Three of these wheels share the torque of a robot joint between a central sun and a fixed ring.

- Sun: 20 teeth, module 0.7, 20° pressure angle.
- Ring: 100 teeth of the same module, 10 mm wide.
- Distance from the sun's axis to the wheel's: 21 mm.
- Needle bearing in the wheel: outer cup 10 mm in diameter and 9 mm long, pressed in; the bore also sets the needles' play.
- Thrust washers, 12 mm across, stand 10 mm apart on either side.
- Load at peak: 357 N at each of the two meshes, together 714 N on the bearing. The teeth bend both ways in every turn.
- Speed on the pin: 375 rpm, greased for life.
- Play at the joint's output must stay under half a degree.
- 1,500 wheels a year.

The centre distance fixes the tooth count: 2 x 21 / 0.7 − 20 = 40. Each tooth is loaded on both flanks in turn, with 357 / (9.8 x 0.7 x 0.39) = 133 MPa of bending. Case-hardened 16MnCr5 gives hard flanks over a tough core.

The blank is turned and hobbed, then hardened, and ground in the bore and on both faces, which removes the distortion where the bearing and washers run. The wheel is 9.8 mm wide, so 0.2 mm of end play remains between the washers.

The teeth are 0.04 mm thinner than nominal. With a like allowance on the mating gears, each mesh has 0.08 mm of play, which at 21 mm radius is 0.22° at the output.

The bore is 9.99 mm, a light press for the thin cup, whose inside takes its size from it. Chamfers of 0.3 mm lead the cup in. The rim under the tooth roots is 8.1 mm thick, so the wheel stays round.

The model, in CadQuery:

```python
"""Planet gear."""

import math
import cadquery as cq

LEAD_IN = 0.3
BEARING_PRESS = 0.01
MODULE = 0.7
PLANET_TEETH = 40
BACKLASH = 0.04
PLANET_W = 9.8
NEEDLE_BEARING_OD = 10


def polar(r, angle):
    return r * math.cos(math.radians(angle)), r * math.sin(math.radians(angle))


def section(*points):
    """Half section of a turned piece."""
    return cq.Workplane("XZ").polyline(points).close()


def flank(teeth, thickness, inner, outer):
    """Radius and half angle at three points of a 20 degree involute; thickness is taken on the pitch circle."""
    pitch = MODULE * teeth / 2
    base = pitch * math.cos(math.radians(20))
    involute = lambda r: math.sqrt((r / base) ** 2 - 1) - math.acos(base / r)
    start = max(inner, base)
    return [(r, math.degrees(thickness / 2 / pitch + involute(pitch) - involute(r))) for r in (start, pitch, outer)]


def gear_outline(teeth):
    """A wheel with a tooth on +x."""
    pitch = MODULE * teeth / 2
    root, tip = pitch - 1.25 * MODULE, pitch + MODULE
    side = flank(teeth, math.pi * MODULE / 2 - BACKLASH, root, tip)
    start, half = side[0]
    following = 360 / teeth - half

    outline = cq.Workplane("XY").moveTo(*polar(start, -half))
    for k in range(teeth):
        turn = 360 * k / teeth
        rise, fall = ([polar(r, turn + way * a) for r, a in side] for way in (-1, 1))
        outline = (
            outline.threePointArc(rise[1], rise[2])
            .lineTo(*fall[2])
            .threePointArc(fall[1], fall[0])
            .lineTo(*polar(root, turn + half))
            .lineTo(*polar(root, turn + following))
        )
        if k < teeth - 1:
            outline = outline.lineTo(*polar(start, turn + following))
    return outline.close()


bore = (NEEDLE_BEARING_OD - BEARING_PRESS) / 2
bearing_seat = section(
    (0, 0),
    (bore + LEAD_IN, 0),
    (bore, LEAD_IN),
    (bore, PLANET_W - LEAD_IN),
    (bore + LEAD_IN, PLANET_W),
    (0, PLANET_W),
).revolve(360, (0, 0, 0), (0, 1, 0))
planet = gear_outline(PLANET_TEETH).extrude(PLANET_W).cut(bearing_seat)

result = planet
```
